The mains parts of a cabinet sit on the outside of its back wall and need one enclosure that also carries them.

Datum: the enclosure's centre, seen from behind.
- Four M4 studs on the wall, at ±131 mm across and ±80 mm up and down.
- Power supply, 97 × 159 × 30 mm, with two M3 threads 78 mm apart. It needs air.
- Terminal strip, 90 × 20 × 26 mm, with two M3 holes 80 mm apart.
- Mains inlet: cut-out 47.4 × 27.6 mm, 26 mm deep behind the panel. It and an M8 wrist-strap socket must face the cabinet's nearer side edge.
- Three M12 cable glands and one M16, leaving upwards.
- An M4 earth stud on the enclosure itself.
- Fingers must not reach live parts.
- It may stand 55 mm off the wall at most.
- 500 a year.

With the wall as its back, the enclosure needs only five sides: a folded box of 1 mm DC01, 240 × 220 × 46 mm, laser cut and powder coated. Steel lets the earth stud bond the whole cover. Flanges 20 mm wide turn out all round, and four 5 mm holes in them fit the wall studs.

The supply and the terminal strip screw to the inside of the lid, so they come away with the cover for service. The 46 mm depth takes the 30 mm supply with wiring room behind it.

The inlet and the strap socket share the side wall towards the cabinet's edge, where a plug can be reached. The glands line up along the top wall in 12.2 and 16.2 mm holes. Two rows of twelve slots, above and below the supply, let warm air out. At 2.5 mm wide they keep fingers out.

The part in CadQuery (millimetres):

```python
"""Power cover.

The origin is the enclosure's centre, on the wall. Seen from behind, x runs to the left and y runs down; z runs out from the wall.
"""

import cadquery as cq

BOTH = (-1, 1)
THIN = 1
GLAND_HOLE = 12.2
HARNESS_GLAND_X = -90
FLANGE = 20
POWER_BOX = (240, 220, 46)
INLET_Y = 15
STRAP_Y = -35
POWER_STUDS = [(x, y) for x in (-131, 131) for y in (-80, 80)]
SUPPLY_AT, SUPPLY_PITCH, STRIP_AT, STRIP_PITCH = (58, 0), 78, (-55, -55), 80
POWER_SCREWS = [p for s in BOTH for p in ((SUPPLY_AT[0], s * SUPPLY_PITCH / 2), (STRIP_AT[0] + s * STRIP_PITCH / 2, STRIP_AT[1]))]
COVER_EARTH_AT = (-55, 12)
POWER_LEADS = (-58, -30, -2)  # the three M12 glands


def channel(span, depth, t, lip, length):
    """Upturned U section along X; its lips turn out on z = 0."""
    half = [
        (span / 2, depth),
        (span / 2, t),
        (span / 2 + lip, t),
        (span / 2 + lip, 0),
        (span / 2 - t, 0),
        (span / 2 - t, depth - t),
    ]
    body = (
        cq.Workplane("YZ")
        .polyline(half + [(-y, z) for y, z in reversed(half)])
        .close()
        .extrude(length / 2, both=True)
    )
    # inside of the bends, then outside
    body = (
        body.edges("|X")
        .filter(lambda e: abs(e.Center().y) < span / 2 + t and t / 2 < e.Center().z < depth - t / 2)
        .fillet(t)
    )
    return (
        body.edges("|X")
        .filter(lambda e: abs(e.Center().y) < span / 2 + t / 2 and not t / 2 < e.Center().z < depth - t / 2)
        .fillet(2 * t)
    )


def walls(span, length, depth, t, lip):
    """Pair of opposite walls with relieved corners."""
    relief = 5 * t
    notches = cq.Workplane("XY", origin=(0, 0, depth)).rarray(length, 1, 2, 1).box(relief, span, relief)
    return channel(span, depth, t, lip, length - 2 * t - 0.4).cut(notches)


w, h, depth = POWER_BOX
cover = walls(h, w, depth, THIN, FLANGE).union(
    walls(w, h, depth, THIN, FLANGE).rotate((0, 0, 0), (0, 0, 1), 90)
)

cover = (
    cover
    .cut(cq.Workplane("XY").pushPoints(POWER_STUDS).circle(2.5).extrude(depth))
    .cut(cq.Workplane("XY").pushPoints(POWER_SCREWS).circle(1.7).extrude(depth))
    .cut(cq.Workplane("XY").center(*COVER_EARTH_AT).circle(2).extrude(depth))
    .cut(cq.Workplane("XY").center(*SUPPLY_AT).rarray(8, 184, 12, 2).rect(2.5, 18).extrude(depth))
)

front = cq.Workplane("XZ", origin=(0, -h / 2, depth / 2))
glands = front.pushPoints([(x, 0) for x in POWER_LEADS]).circle(GLAND_HOLE / 2).extrude(-THIN)
harness = (
    cq.Workplane("XZ", origin=(HARNESS_GLAND_X, -h / 2, depth / 2))
    .circle(8.1)
    .extrude(-THIN)
)
strap = cq.Workplane("YZ", origin=(-w / 2, STRAP_Y, depth / 2)).circle(4.1).extrude(THIN)
inlet = (
    cq.Workplane("YZ", origin=(-w / 2, INLET_Y, depth / 2))
    .rect(47.4, 27.6)  # IEC 60320 C14 inlet module
    .extrude(THIN)
)

result = cover.cut(glands).cut(harness).cut(strap).cut(inlet)
```
